The hinged guard of a small machine is a box, 760 mm long, with clear panes. This part is its long edge member, at the top and bottom of both front and rear.

It spans 700 mm between corner posts. The posts are 30 mm square with an 8 mm slot down each side, behind lips 2.2 mm thick, and a key can reach across them. Panes of 4 mm enter the member on one or two sides, 5 mm deep, and must be replaceable.

One of the four also carries two hinges, another a handle and two rubber buffers, all on M6 fixings whose places we may still shift. The whole guard weighs about 8.4 kg and is pulled at the handle with up to 60 N. Twenty a year, with no welding or painting wanted.

Panes, hinges and handle all want a groove somewhere along the length, and their places may move. A 30 × 30 mm slot profile has an 8.2 mm groove on all four sides, so one piece serves all four edges without a drilled hole. It also lies flush with the 30 mm posts.

Each length is sawn to 700 mm from anodised 6063-T6 stock. Buying profile suits twenty a year: there is no die to pay for and nothing to paint.

For the ends I use the profile's core hole, 6.8 mm, and tap it M8, 21 mm deep. A button-head M8 × 20 screw sits in the end. Its head slides into the post's slot and pulls against the lips from inside. With 2.2 mm lost in the lip, 17.8 mm of thread hold, more than twice the screw's diameter, which is ample in aluminium. The joint needs no bracket, and it comes apart when a pane is changed.

The model, in CadQuery:

```python
"""Long bar."""

import cadquery as cq

CORE = {8: 6.8}
PROFILE = 30
GROOVE_W = 8.2
LIP = 2.2
CORNER_VOID = (11.5, 3.6)
GUARD_L = 760
LONG_L = GUARD_L - 2 * PROFILE
PROFILE_FACE = [(5, 15), (5, 14.5), (GROOVE_W / 2, 14.5), (GROOVE_W / 2, 15 - LIP), (8.25, 15 - LIP), (8.25, 9.8), (4.45, 6)]

length = LONG_L

groove = (
    cq.Workplane("XY")
    .polyline(PROFILE_FACE + [(-x, y) for x, y in PROFILE_FACE[::-1]])
    .close()
    .extrude(length / 2, both=True)
)

bar = cq.Workplane("XY").box(PROFILE, PROFILE, length).edges("|Z").fillet(2)
for angle in (0, 90, 180, 270):
    bar = bar.cut(groove.rotate((0, 0, 0), (0, 0, 1), angle))

top = cq.Plane(origin=(0, 0, length / 2), xDir=(1, 0, 0), normal=(0, 0, 1))
bottom = cq.Plane(origin=(0, 0, -length / 2), xDir=(1, 0, 0), normal=(0, 0, -1))

# core hole and corner voids
bar = bar.cut(
    cq.Workplane(top)
    .circle(CORE[8] / 2)
    .rarray(2 * CORNER_VOID[0], 2 * CORNER_VOID[0], 2, 2)
    .circle(CORNER_VOID[1] / 2)
    .extrude(-length)
)

# M8 end threads
for end in (top, bottom):
    bar = bar.cut(cq.Workplane(end).circle(8 / 2).extrude(-21))

result = bar
```
